The camera head of a pipe crawler rolls on a hollow stainless spindle at up to 32°/s, and this part is the spindle's only bearing. It sits in an aluminium carrier with a Ø22 bore, 14 mm deep to a shoulder. The spindle's journal is Ø17.92, between a front shoulder and a thrust plate that stand 15.1 mm apart and must find a running face at each end. Behind the carrier, a motor mount with a Ø22.1 recess needs something to centre on. Seals in front keep water out and grease in. The worst load is a knock of 900 N across the head, 83 mm ahead of the bearing's middle. Forty are needed a year.

A knock matters far more here than wear, as the spindle turns slowly. Ball bearings of this size would be dented by it. A plain bush has no races, so I turn one from phosphor bronze and run it in grease.

It is 15 mm long, which leaves 0.1 mm of end play between the spindle's two thrust faces. The knock's moment is 900 N × 83 mm = 75 N m. Over an 18 × 15 mm bearing, 6M / (d L²) plus the direct load gives about 115 MPa at the edge, which hard bronze stands for a moment.

The outside is Ø22.03, a light press in the carrier. Pressing closes the bore a little, so of the 0.08 mm play about 0.05 remains. The rear end stands 1 mm out of the carrier and centres the motor mount. Small 0.3 mm chamfers lead the bush into its bore and the spindle into the bush.

The model, in OpenSCAD:

```openscad
// Roll bush. Its ends take the spindle's thrust both ways, and its rear end stands out of the carrier to centre the motor's mount.

$fn = 96;

bore = 18;
outside = 22;
length = 15;
press = 0.03;  // pressed in
edge = 0.3;

bore_r = bore / 2;
r = (outside + press) / 2;

rotate_extrude()
    polygon([
        [bore_r, 0],
        [r - edge, 0],
        [r, edge],
        [r, length - edge],
        [r - edge, length],
        [bore_r + edge, length],
        [bore_r, length - edge]
    ]);
```
